In a servo motor's encoder, this base holds a light source on one side of a turning glass disc and a circuit board with the sensor on the other. Depth counts rearward from its seat on the end bracket, which has a 26 mm hole on the axis and M2.5 threads at radius 26, at 60, 180 and 300°. The hub, 14 mm across, turns through the base; the disc, 33.2 mm across, starts at depth 7; the board's face lies at 10, with screw holes over those threads and two 2 mm locating holes at radius 26, at 30 and 150°. The emitter, a can 4.7 mm across and 4.3 long, shines rearward at radius 14.5 and 90°, with two wires to the board round the disc's edge. Volume is 3,000 a year.

Emitter, sensor and shaft must line up without adjustment, so one moulding sets them all. PBT with 30 % glass keeps its size when warm.

- A lip 25.95 mm across and 1.5 mm high centres the base in the bracket's hole.
- The plate is 2 mm thick and 38 mm across, with a 20 mm hole that clears the hub by 3 mm.
- Three posts, 10 mm high, carry the board and let its screws through to the bracket. At radius 26 they stand 6 mm outside the disc.
- Two slimmer posts end in 1.95 mm pegs, 1.4 mm high. They locate the board, so the screws need not.
- The emitter is glued into a 4.9 mm pocket whose floor is at depth 1.5. Its tip ends at 5.8, which leaves 1.2 mm to the disc.
- A 3 mm slot lets the wires out, away from the axis.
- Posts taper by 1°, so the mould opens straight.

The model, in CadQuery:

```python
"""Encoder base. Stands on z = 0 and rises toward -z; its lip centres it in the rear bracket."""

import math
import cadquery as cq

EDGE = 0.3
CLEARANCE = {2.5: 2.9, 3: 3.4, 4: 4.5, 5: 5.5, 6: 7}
OUTSIDE_DRAFT = 1
BRACKET_HOLE = 26
TRACK_RADIUS = 14.5
BASE, BASE_HOLE, BASE_THICK, BASE_LIP, BASE_PLAY, EMITTER_PLAY = 38, 20, 2, 1.5, 0.05, 0.2
POST, POST_HEIGHT, POST_RADIUS, POST_ANGLES = 6.5, 10, 26, (60, 180, 300)
PEG, PEG_POST, PEG_HEIGHT, PEG_ANGLES = 2, 3.5, 1.4, (30, 150)  # they set the board, and with it the sensor, over the tracks
EMITTER = 4.7
EMITTER_SEAT = 1.5
OPTICS_ANGLE = 90


def polar(radius, angle):
    return radius * math.cos(math.radians(angle)), radius * math.sin(math.radians(angle))


def circle_of(pcd, angles):
    return [polar(pcd / 2, angle) for angle in angles]


POST_HOLES, PEG_HOLES = circle_of(2 * POST_RADIUS, POST_ANGLES), circle_of(2 * POST_RADIUS, PEG_ANGLES)


def arm(angle, width):
    """A slot from the centre of the base out to a post."""
    return (
        cq.Workplane("XY")
        .center(*polar(POST_RADIUS / 2, angle))
        .slot2D(POST_RADIUS + width, width, angle)
        .extrude(-BASE_THICK)
    )


optics = polar(TRACK_RADIUS, OPTICS_ANGLE)

base = cq.Workplane("XY").circle(BASE / 2).extrude(-BASE_THICK)
for angle in POST_ANGLES:
    base = base.union(arm(angle, POST + 2))
for angle in PEG_ANGLES:
    base = base.union(arm(angle, PEG_POST + 2))

lip = cq.Workplane("XY").circle((BRACKET_HOLE - BASE_PLAY) / 2).extrude(BASE_LIP)
posts = cq.Workplane("XY").pushPoints(POST_HOLES).circle(POST / 2).extrude(-POST_HEIGHT, taper=OUTSIDE_DRAFT)
peg_posts = cq.Workplane("XY").pushPoints(PEG_HOLES).circle(PEG_POST / 2).extrude(-POST_HEIGHT, taper=OUTSIDE_DRAFT)
pegs = (
    cq.Workplane("XY", origin=(0, 0, -POST_HEIGHT))
    .pushPoints(PEG_HOLES)
    .circle((PEG - BASE_PLAY) / 2)
    .extrude(-PEG_HEIGHT)
)
base = base.union(lip).union(posts).union(peg_posts).union(pegs)
base = base.edges("<Z or >Z").chamfer(EDGE)

emitter_post = (
    cq.Workplane("XY")
    .center(*optics)
    .circle(EMITTER / 2 + 1.6)
    .extrude(-EMITTER_SEAT - 3, taper=OUTSIDE_DRAFT)
)
base = base.union(emitter_post)
base = (
    base.edges("%CIRCLE")
    .filter(lambda e: e.IsClosed() and abs(e.Center().z + BASE_THICK) < 1e-3)
    .fillet(0.5)
)

bore = (
    cq.Workplane("XZ")
    .polyline([
        (0, -BASE_THICK),
        ((BASE_HOLE + 0.1) / 2, -BASE_THICK),
        (BASE_HOLE / 2, BASE_LIP),
        (0, BASE_LIP),
    ])
    .close()
    .revolve(360, (0, 0, 0), (0, 1, 0))
)
base = base.cut(bore)

seat = cq.Workplane("XY", origin=(*optics, -EMITTER_SEAT))
base = base.cut(seat.circle((EMITTER + EMITTER_PLAY) / 2).extrude(-POST_HEIGHT))
base = base.cut(seat.rect(3, BASE / 4, centered=(True, False)).extrude(-POST_HEIGHT))

screw_holes = (
    cq.Workplane("XY", origin=(0, 0, -POST_HEIGHT))
    .pushPoints(POST_HOLES)
    .circle(CLEARANCE[2.5] / 2 + 0.1)
    .extrude(POST_HEIGHT, taper=0.6)
)
base = base.cut(screw_holes)

result = base
```
